The last gear of a small servo, which users build beams onto. Datum: its axis and underside, x lengthwise, z up, mm.

- It stands on a Ø2.1 ring at z -0.02.
- Driven by an 8-tooth pinion: module 0.4, 25° pressure angle, shift +0.4, 6.0 centres, at 170.4°, from z -0.25 to 3.04.
- Turns a sensor shaft from below: Ø1.4, flat to 1.1, up to z 3.4, without angular play.
- Cover: room of radius 4.95, inner face at z 3.9, Ø4.86 bore up to z 5.0.
- Stop block in the cover: 47.3° wide about 170.4°, from z 3.2 up, outside radius 3.02. Stop at ±140°.
- Beams 4 thick fit a cross 4.8 across with 1.8 arms, above the cover.
- 0.13 N m when twisted by hand within the travel, up to 0.4 at its ends; 30 N along the axis.
- 200,000 a year.

Wheel, journal and cross are one acetal moulding, so no joint carries the torque. The centres give 22 teeth at Ø9.44, which just clears the cover's room.

The Ø4.8 journal runs 0.5 past the cover, so a beam sits on it and not on the cover. Above it stand 5.1 of cross, with R0.4 in the inner corners. A Ø5.8 shoulder ends at z 3.74, 0.16 under the cover's face, and takes a pull.

The lug fills two tooth gaps, 32.7° wide, opposite the pinion at mid travel. With the 47.3° block that leaves 280° of turn, and the filled gaps never mesh. It overlaps the block by 0.54 and bears about 0.21 N m, short of a hand's 0.4. So a hand can crush the stop, and that need is missed.

This gear can't cure it under the brief's cover. At the same pressure 0.4 N m takes an overlap of 0.54 x 0.4 / 0.21 = 1.03, but from the block's underside to the cover's face there is only 0.7, of which 0.16 is play. Nor can the block come down, as the pinion turns under it up to z 3.04.

The lead engineer has to choose before the gear is made. Either the cover's inner face and top rise by 0.6, together with this gear's lug, shoulder, journal's end and cross, while the block's underside stays at z 3.2: the overlap of 1.14 then bears 0.21 x 1.14 / 0.54 = 0.44 N m, but the cover stands 0.6 over three bricks, and the beams 1.1 over them instead of 0.5. Or the height stays, and with it a stop that a hand can crush.

The D bore is 0.025 clear all round. Four short crush ribs at its far end take up the play, yet can slip along the shaft when the axle is pulled. A ring-shaped hollow 1.6 deep in the underside evens the walls.

CAD program (CadQuery, mm):

```python
"""Output gear."""

import math
import cadquery as cq

BRICK = 9.6
AXLE_D, AXLE_ARM, AXLE_L, AXLE_ROOT_R = 4.8, 1.8, 5.6, 0.4
BOSS_TOP = 3 * BRICK
WALL = 1.1
DECK_TOP = 17.9
BOSS_CEILING = BOSS_TOP - WALL
MESH_4 = (8, 22, 0.4, 1.2)
PRESSURE_ANGLE = 25  # driven by the motor, a clutch behind the pinion slips at 0.072 N m on this gear; the teeth's roots then carry 43 MPa
SHIFT, PINION_ADDENDUM, TIP_CLEAR, ROOT_R = 0.4, 0.85, 0.2, 0.4  # in modules; the pinions are shifted out, the wheels in
BACKLASH = 0.04
PIN_CENTRES = (MESH_4[0] + MESH_4[1]) * MESH_4[2] / 2
PIN_Y = 1.0
END_PLAY = 0.16
PASSING, ROOM = 0.25, 0.2  # between wheels that pass each other; round other parts
BORE_LEAD_IN = 0.1
SEAT_PLAY = 0.05
CRUSH = 0.08
GEAR_1_FACE, GEAR_2_FACE, OUTPUT_FACE = 0.8, 1.1, 3.0
CLUTCH_FLOOR = 0.8
SPRING_H = 2.2
SPRING_PLAY = 0.05
CLUTCH_H = CLUTCH_FLOOR + SPRING_H + SPRING_PLAY
GEAR_1_Z = DECK_TOP + ROOM
GEAR_2_Z = GEAR_1_Z + GEAR_1_FACE + PASSING
CLUTCH_Z = GEAR_2_Z + GEAR_2_FACE + PASSING
OUTPUT_Z = CLUTCH_Z + CLUTCH_H + PASSING
SHOULDER_H = BOSS_CEILING - END_PLAY - OUTPUT_Z
COLLAR_H, END_HOLE_D, END_HOLE_DEEP = 0.5, 1.2, 3.0
SHOULDER_D, HUB_D, CORING_D, CORING_DEEP = 5.8, 3.2, 5.2, 1.6
KEY_BORE_DEEP = 3.8  # the potentiometer's shaft never reaches the floor of the D bore
KEY_RIB_R, KEY_RIB_PITCH, KEY_RIB_L = 0.12, 0.6, 1.2  # short crush ribs take up the key's play and slip along the shaft at about 8 N
LUG_WAY = -math.degrees(math.asin(PIN_Y / PIN_CENTRES))  # opposite the pinion, where the teeth never mesh
LUG_ANGLE = 2 * 360 / MESH_4[1]
GATE_WELL_D, GATE_WELL_DEEP = 1.1, 0.3
OUTPUT_GATE = (3.6, LUG_WAY)
POT_SHAFT_D = 1.4
POT_SHAFT_FLAT = 1.1


def polar(radius, degrees):
    return radius * math.cos(math.radians(degrees)), radius * math.sin(math.radians(degrees))


def sector(inner, outer, way, angle):
    """Part of a ring, so many degrees wide about this direction."""
    start, stop = way - angle / 2, way + angle / 2
    return (
        cq.Workplane("XY")
        .moveTo(*polar(inner, start))
        .lineTo(*polar(outer, start))
        .threePointArc(polar(outer, way), polar(outer, stop))
        .lineTo(*polar(inner, stop))
        .threePointArc(polar(inner, way), polar(inner, start))
        .close()
    )


def wheel_tip(mesh):
    return mesh[2] * (mesh[1] / 2 + mesh[3] - SHIFT)


def involute(teeth, module, shift, addendum, dedendum):
    """Outline of a spur gear with round roots and one tooth on +x."""
    pressure = math.radians(PRESSURE_ANGLE)
    pitch = module * teeth / 2
    base, tip, root = pitch * math.cos(pressure), pitch + module * (addendum + shift), pitch - module * (dedendum - shift)

    def half_tooth(radius):
        roll = math.acos(min(1, base / radius))
        at_pitch = (math.pi / 2 + 2 * shift * math.tan(pressure) - BACKLASH / module / 2) / teeth
        return math.degrees(at_pitch + math.tan(pressure) - pressure - math.tan(roll) + roll)

    foot = max(base, root + ROOT_R * module)
    flank = (foot + tip) / 2
    outline = cq.Workplane("XY").moveTo(*polar(foot, -half_tooth(foot)))
    for middle in (k * 360 / teeth for k in range(teeth)):
        outline = (
            outline
            .threePointArc(polar(flank, middle - half_tooth(flank)), polar(tip, middle - half_tooth(tip)))
            .threePointArc(polar(tip, middle), polar(tip, middle + half_tooth(tip)))
            .threePointArc(polar(flank, middle + half_tooth(flank)), polar(foot, middle + half_tooth(foot)))
            .threePointArc(polar(root, middle + 180 / teeth), polar(foot, middle + 360 / teeth - half_tooth(foot)))
        )
    return outline.close()


def wheel_outline(mesh):
    return involute(mesh[1], mesh[2], -SHIFT, mesh[3], PINION_ADDENDUM + TIP_CLEAR)


def flatted_shaft(more):
    """The D end of the potentiometer's shaft, larger all round by more."""
    radius = POT_SHAFT_D / 2 + more
    flat = POT_SHAFT_FLAT - POT_SHAFT_D / 2 + more
    half = math.sqrt(radius**2 - flat**2)
    return cq.Workplane("XY").moveTo(flat, half).threePointArc((-radius, 0), (flat, -half)).close()


def gate_well(gate):
    return cq.Workplane("XY").moveTo(*polar(*gate)).circle(GATE_WELL_D / 2).extrude(GATE_WELL_DEEP)


shoulder, collar, end = SHOULDER_H, BOSS_TOP + COLLAR_H - OUTPUT_Z, BOSS_TOP + AXLE_L - OUTPUT_Z

# Technic cross axle on a round journal
cross = (
    cq.Workplane("XY", origin=(0, 0, collar))
    .rect(2 * AXLE_D, AXLE_ARM)
    .extrude(end - collar)
    .union(cq.Workplane("XY", origin=(0, 0, collar)).rect(AXLE_ARM, 2 * AXLE_D).extrude(end - collar))
    .edges("|Z")
    .filter(lambda e: math.hypot(e.Center().x, e.Center().y) < AXLE_ARM)
    .fillet(AXLE_ROOT_R)
)
barrel = cq.Workplane("XY").circle(AXLE_D / 2).extrude(end).faces(">Z").edges().fillet(1.5 * AXLE_ROOT_R)
gear = (
    cross.intersect(barrel)
    .union(cq.Workplane("XY").circle(AXLE_D / 2).extrude(collar))
    .cut(cq.Workplane("XY", origin=(0, 0, end)).circle(END_HOLE_D / 2).extrude(-END_HOLE_DEEP))
)

# Wheel, thrust shoulder and the stop lug, which rises from two filled tooth gaps
gear = (
    gear.union(wheel_outline(MESH_4).extrude(OUTPUT_FACE).rotate((0, 0, 0), (0, 0, 1), LUG_WAY))
    .union(cq.Workplane("XY").circle(SHOULDER_D / 2).extrude(shoulder))
    .union(sector(CORING_D / 2, wheel_tip(MESH_4), LUG_WAY, LUG_ANGLE).extrude(shoulder))
)

# Cored underside, and the D bore with four short crush ribs at its far end
rib_x = POT_SHAFT_FLAT - POT_SHAFT_D / 2 - CRUSH + KEY_RIB_R
rib_radius = POT_SHAFT_D / 2 - CRUSH + KEY_RIB_R
ribs = (
    cq.Workplane("XY", origin=(0, 0, KEY_BORE_DEEP))
    .pushPoints([
        (rib_x, -KEY_RIB_PITCH / 2),
        (rib_x, KEY_RIB_PITCH / 2),
        polar(rib_radius, 120),
        polar(rib_radius, 240),
    ])
    .circle(KEY_RIB_R)
    .extrude(-KEY_RIB_L)
)
lead_in = cq.Workplane(
    obj=cq.Solid.makeCone(POT_SHAFT_D / 2 + BORE_LEAD_IN, POT_SHAFT_D / 2 - 4 * BORE_LEAD_IN, 10 * BORE_LEAD_IN)
)
gear = (
    gear.cut(cq.Workplane("XY").circle(CORING_D / 2).circle(HUB_D / 2).extrude(CORING_DEEP))
    .cut(gate_well(OUTPUT_GATE))
    .cut(flatted_shaft(SEAT_PLAY / 2).extrude(KEY_BORE_DEEP))
    .union(ribs)
    .cut(lead_in)
)

result = gear
```
